A halogen desk lamp has a safety glass under its bulb. The user takes it out by hand to change the bulb, so its retainer must come off and go back without tools, many times, and bear the heat.

Heights are from the glass's underside, downward:
- Glass: 84 mm across, 2 mm thick, resting upward against a seat.
- Round the glass is a reflector skirt, 86 mm inside and 87 outside, which ends at 6.5 mm.
- The skirt has four slots, 90° apart, 14 mm long and 2.2 wide, centred at 1.0 mm.
- The lamp's shade ends at 16.3 mm; nothing should stand out below it.

The glass must not rattle and must stay in if the bulb bursts. The retainer should press gently and evenly, and leave the beam clear. 20,000 a year.

One bent wire can be both latch and spring. It is 1.5 mm stainless 301, which keeps its spring in the heat, made on a wire former.

The shape is an open square with 68 mm sides and 6 mm corners. The corners reach about 46 mm from the centre, past the skirt's 43.5 mm, so all four catch in the slots. The wire stays near the glass's edge, out of most of the beam.

Straight sides would lie below the glass and let it rattle. So the three closed sides bow up by 1 mm between the corners, which puts their tops 0.2 mm above the glass's underside when free. Fitted, the sides press on the glass. The slots carry each side at two points about 54 mm apart, so pressing it down by 0.2 mm takes about 3 N: an estimated 9 N in all, still to be tested.

The fourth side is open by 24 mm. Its two ends turn inward and down as ears, which the user pinches to draw the corners in. They end about 10 mm below the glass, inside the shade.

CAD program (CadQuery, mm):

```python
"""Shield clip. z points up to the glass; z = 0 is the wire's centreline at the corners, 1.55 mm below the glass's underside."""

import math

import cadquery as cq

CLIP_D = 1.5
CLIP_SIDE = 68
CLIP_R = 6
CLIP_GAP = 24
CLIP_EAR = 9
CLIP_BOW = 1


def fillet_polyline(points, radius):
    pts = [cq.Vector(*p) for p in points]
    edges = []
    start = pts[0]
    for before, corner, after in zip(pts, pts[1:], pts[2:]):
        u = (corner - before).normalized()
        v = (after - corner).normalized()
        setback = radius * math.tan(u.getAngle(v) / 2)
        arc_start, arc_end = corner - u * setback, corner + v * setback
        edges.append(cq.Edge.makeLine(start, arc_start))
        edges.append(cq.Edge.makeTangentArc(arc_start, u, arc_end))
        start = arc_end
    edges.append(cq.Edge.makeLine(start, pts[-1]))
    return cq.Wire.assembleEdges(edges)


def bent_wire(path, d):
    plane = cq.Plane(origin=path.startPoint(), normal=path.tangentAt(0))
    return cq.Workplane(plane).circle(d / 2).sweep(path)


def clip_corners():
    """An open square. Its corners lie in the reflector's slots, its sides bow up to the glass, and two ears stand off to be pinched."""
    a, g = CLIP_SIDE / 2, CLIP_GAP / 2
    stub = CLIP_BOW * (a - g) / a
    half = [(a - CLIP_EAR, g, stub - CLIP_EAR), (a, g, stub), (a, a, 0), (0, a, CLIP_BOW), (-a, a, 0)]
    return [*half, (-a, 0, CLIP_BOW), *[(x, -y, z) for x, y, z in half[::-1]]]


path = fillet_polyline(clip_corners(), CLIP_R)

result = bent_wire(path, CLIP_D)
```
